This is the face that visitors touch on a fingertip force sensor: soft, dark blue, replaced with the sensor. Datum: sensor root y = 0, nose toward -y, z up out of the pad.

- Inside it sits a rubber layer of 16.6 x 24.6 mm, from y -1.4 to -26.0. The nose radius is 7.3, the heel radius 4.3, and the top, at z 7.1, has edges of radius 3.5.
- That layer ends at z -1.5, where it turns inward to an opening of 13.8 x 21.8 mm. This lip of it, 0.5 mm thick, lies under the flange of the sensor's metal core, which is 1 mm thick and has its top at z 0.
- A metal cover surrounds the foot with a recess of 18 x 26 mm, from y -0.7. Its floor, at z -1.8, can press on what lies below the inner layer. Along the recess's wall, except at the straight of the heel, the floor has a groove 1.2 mm wide and 0.4 mm deep, which takes the rubber that is squeezed aside.

A finger presses with up to 30 N and drags with 10 N. The skin must not creep off, and it moves down 0.25 mm at most. We make 20 of these sensors a year.

A touch face that is pressed and dragged has to be tough, yet let the force through. I choose silicone of 40 Shore A, coloured right through, so wear doesn't show. It is pressed in a mould of two halves.

The wall is 0.7 mm everywhere, which fills the recess at the foot. On top this gives a face at z 7.8 with edges rounded to 4.2 mm, so a dragging finger finds no corner.

Adhesive alone could start to peel at the foot. The skin therefore ends in a lip, 0.5 mm thick, that turns in under the inner layer to the same opening. It reaches down to z -2.0, 0.2 mm below the cover's floor, so the closed cover clamps it.

The lip overhangs the room inside by 1.4 mm. The rubber stretches enough to come off its mould and to go over the layer below.

The part in CadQuery (millimetres):

```python
"""Skin."""

import cadquery as cq

PAD_W, PAD_L, PAD_Z, PAD_NOSE_R, PAD_HEEL_R, PAD_EDGE_R = 18, 26, 7.8, 8, 5, 4.2
RIM = 0.7
SKIN = 0.7
LIP_T, LIP_INSET = 0.5, 2.1  # the skin and the rubber layer inside it each end in a lip that hooks in under the core's flange
FLANGE_T = 1
LIP_Z = -FLANGE_T - 2 * LIP_T


def round_nosed(width, heel_y, nose_y, heel_r, nose_r):
    """A plan along -y with one radius at the heel and another at the nose."""
    return (
        cq.Sketch()
        .push([(0, (heel_y + nose_y) / 2)])
        .rect(width, heel_y - nose_y)
        .reset()
        .vertices(">Y")
        .fillet(heel_r)
        .reset()
        .vertices("<Y")
        .fillet(nose_r)
        .reset()
    )


def pad_plan(inset=0.0):
    return round_nosed(PAD_W - 2 * inset, -RIM - inset, -RIM - PAD_L + inset, PAD_HEEL_R - inset, PAD_NOSE_R - inset)


def pad_form(inset, bottom):
    """The pad's shape, one or more layers further in."""
    return (
        cq.Workplane("XY", origin=(0, 0, bottom))
        .placeSketch(pad_plan(inset))
        .extrude(PAD_Z - inset - bottom)
        .faces(">Z")
        .edges()
        .fillet(PAD_EDGE_R - inset)
    )


def lipped(inset, bottom):
    """The room inside a layer of the pad, and the mouth that its lip leaves."""
    room = pad_form(inset, bottom + LIP_T)
    mouth = cq.Workplane("XY", origin=(0, 0, bottom)).placeSketch(pad_plan(LIP_INSET)).extrude(LIP_T)
    return mouth.union(room)


result = pad_form(0, LIP_Z).cut(lipped(SKIN, LIP_Z))
```
